- The bed under one battery pack on a drone, 400 a year.
- Pack: 121 mm wide, 218 mm long, 3.5 kg, in a soft case, changed many times a day; shocks to 3 g.
- Datum: the middle of the plate under both packs, x across the aircraft.
- Strap slots, 4 mm wide, are centred at x = 8 and x = 135 and must stay open.
- The plate is 64 mm wide as far as x = 70, then tapers to 44 mm at x = 140.
- Two countersunk M4 screws lie under the pack at x = 60, y = ±24.
- The tank's deck beyond the plate's edges is 1 mm higher than the plate, and the pack should bear on it too once strapped.
- Damp and dusty.

A soft pack must not rub on screw heads or slide under its strap. Self-adhesive non-slip foam deals with both, and a blanked piece needs no further work.

The pad is 2 mm thick. It stands 1 mm above the deck at first, and tightening the strap squeezes it until the pack also bears on the deck. That gives the pad grip and still spreads the weight. It has about 70 cm² of area, so even the whole 3 g load of 103 N would press with only 15 kPa.

It runs from x = 12 to 131, which leaves 2 mm to each strap slot so that the strap doesn't lift its edge. The sides follow the plate's taper, so no foam hangs over. It covers both screws without holes, because they are not needed in daily use.

CAD program (FreeCAD, mm):

```python
"""Battery pad. The bed of one pack, between its strap's slots."""

import FreeCAD as App
import Part
from FreeCAD import Vector

CHANNEL_W = 68
STRAP_PLAN = [(70, 32), (140, 22), (149, 22), (152, 36), (162, 36)]  # a quarter of the plate: side, waist and horn
STRAP_SLOTS = (8, 135)
STRAP_SLOT = (32, 4)
PAD_T = 2
PAD_MARGIN = 2


def strap_outline():
    end = [(x, -y) for x, y in STRAP_PLAN] + STRAP_PLAN[::-1]
    points = [Vector(x, y, 0) for x, y in end + [(-x, -y) for x, y in end]]
    return Part.Face(Part.makePolygon(points + points[:1]))


inner, outer = STRAP_SLOTS
length = outer - inner - STRAP_SLOT[1] - 2 * PAD_MARGIN
bed = Part.makeBox(length, CHANNEL_W, PAD_T, Vector((inner + outer) / 2 - length / 2, -CHANNEL_W / 2, 0))
bed = bed.common(strap_outline().extrude(Vector(0, 0, PAD_T)))

# the two corners where the sides turn in to the waist
corners = [e for e in bed.Edges if abs(e.CenterOfMass.x - STRAP_PLAN[0][0]) < 0.01 and e.BoundBox.ZLength > PAD_T / 2]
bed = bed.makeFillet(4, corners)

result = bed
Part.show(result)
```
